The spindle of a clinometer joins a hanging weight to a needle. Friction on it shows directly as a sticking reading, which may be 0.5 degree at most with the spindle level, even if the bearings run dry at a friction of 0.35. Heights run forward from the bulkhead.

- Rear bearing: 0.8 mm hole, 1.5 mm deep, in a flat floor at 9.5. Round it is an oil well, 5 mm across up to 13.5, then widening to 6 mm at 15.5. The spindle shears the oil there and needs a gap of 0.2 mm.
- Front bearing: 0.8 mm hole from 27.2 to 28.2, then 0.9 mm up to 30; behind it a 2.6 mm bore back to 21.5.
- End play 0.3 mm.
- Weight: 15.3 g, centred 18.6 mm off the axis, 4 mm thick, rear face at 16.5, hole 3.5 mm. It is pressed on from the front and puts in 2.8 N mm.
- Needle's collet: 0.75 mm blind hole that ends at 32.2, pushed on with 35 N.
- Damp salt air; 3,000 a year.

Sticking is friction times pivot radius over the weight's distance, so the pivots must be fine. At 0.77 mm the worst case is 0.35 × 0.385 / 18.6 = 0.0072 rad, or 0.42 degree, a little more with the arbor's own mass. I turn the arbor from 316 stainless for the salt air and grind both pivots in one holding, so that they share an axis.

Flat shoulders of 1.4 mm, at 9.5 and 26.9, set the end play. The rear one also takes the push when the collet goes on, so the pivot's end carries nothing.

From 10 to 16.5 the arbor is 4.6 mm thick. In the well this leaves the 0.2 mm oil gap, and its front face is the stop for the weight. The weight's seat is knurled, 3.52 mm in a 3.5 mm hole. Ahead of it the body drops to 2 mm, so the weight slides over it and the front bore stays clear.

The front pivot runs on to 32.2 and is 0.02 mm tight in the collet.

CAD program (CadQuery, mm):

```python
"""Arbor. Two fine ground pivots with flat thrust shoulders, a knurled seat for the weight, and the dashpot's rotor"""

import cadquery as cq

TIP_Z = 32.2
WEIGHT_Z = 16.5
WEIGHT_TOP = 20.5
SEAT_D = 3.52
PIVOT_D = 0.77
PIVOT_L = 1.2
SHOULDER_D = 1.4
BODY_D = 2
END_PLAY = 0.3
LAND_Z = 27.2
LEAD = 0.2
THRUST_Z = LAND_Z - END_PLAY
ROTOR_D = 4.6
WELL_Z = 9.5
OIL_END = 0.5
FOOT_Z = WELL_Z - PIVOT_L
ARBOR_REAR = [(0, FOOT_Z), (PIVOT_D / 2 - LEAD / 2, FOOT_Z), (PIVOT_D / 2, FOOT_Z + LEAD), (PIVOT_D / 2, WELL_Z), (SHOULDER_D / 2, WELL_Z),
              (SHOULDER_D / 2 + OIL_END, WELL_Z + OIL_END), (ROTOR_D / 2, WELL_Z + OIL_END)]
ARBOR_FRONT = [(0, TIP_Z), (PIVOT_D / 2 - LEAD / 2, TIP_Z), (PIVOT_D / 2, TIP_Z - LEAD), (PIVOT_D / 2, THRUST_Z), (SHOULDER_D / 2, THRUST_Z),
               (BODY_D / 2, THRUST_Z - LEAD), (BODY_D / 2, WEIGHT_TOP), (SEAT_D / 2 - LEAD / 2, WEIGHT_TOP), (SEAT_D / 2, WEIGHT_TOP - LEAD),
               (SEAT_D / 2, WEIGHT_Z), (ROTOR_D / 2, WEIGHT_Z)]

arbor = (
    cq.Workplane("XZ")
    .polyline(ARBOR_REAR + ARBOR_FRONT[::-1])
    .close()
    .revolve(360, (0, 0, 0), (0, 1, 0))
)

result = arbor
```
